Stop a battery cell from rattling. In a small robot vacuum, a round cell 14.5 mm across in a thin plastic sleeve lies in a cradle, and a rigid clamp bridges it. The clamp's flat underside is 1.4 mm above the top of the cell. It measures 13.7 mm across the cell and 7.7 along it.

Fill that gap with something that holds the 19 g cell when the robot is carried upside down, doesn't cut the sleeve, and takes up small differences in its thickness. It should stay on the clamp while a worker turns it over and screws it down. The cell gets slightly warm. 200,000 a year.

A soft pad in the gap does it: foam, cut from self-adhesive sheet and stuck to the clamp before it is fitted.

Free thickness is 2.0 mm. Closed to 1.4 at the top of the cell, it is squeezed by 30%, enough to stay in contact if the sleeve is a little thin and soft enough not to mark it. The weight to hold is only 0.19 N.

The cell is round, so the gap grows to each side and reaches 2 mm at 2.9 mm from the middle. Contact is therefore about 5.8 mm wide. A pad 8 mm across covers that with some error in placing. Along the cell it is 7 mm, which keeps it inside the clamp's 7.7. The 0.5 mm corners are rounded for the cutting die.

The model, in CadQuery:

```python
"""Foam pad."""

import cadquery as cq

FOAM_SIZE = (8.0, 7.0, 2.0)
FOAM_CORNER = 0.5

result = (
    cq.Workplane("XY")
    .box(*FOAM_SIZE, centered=(True, True, False))
    .edges("|Z")
    .fillet(FOAM_CORNER)
)
```
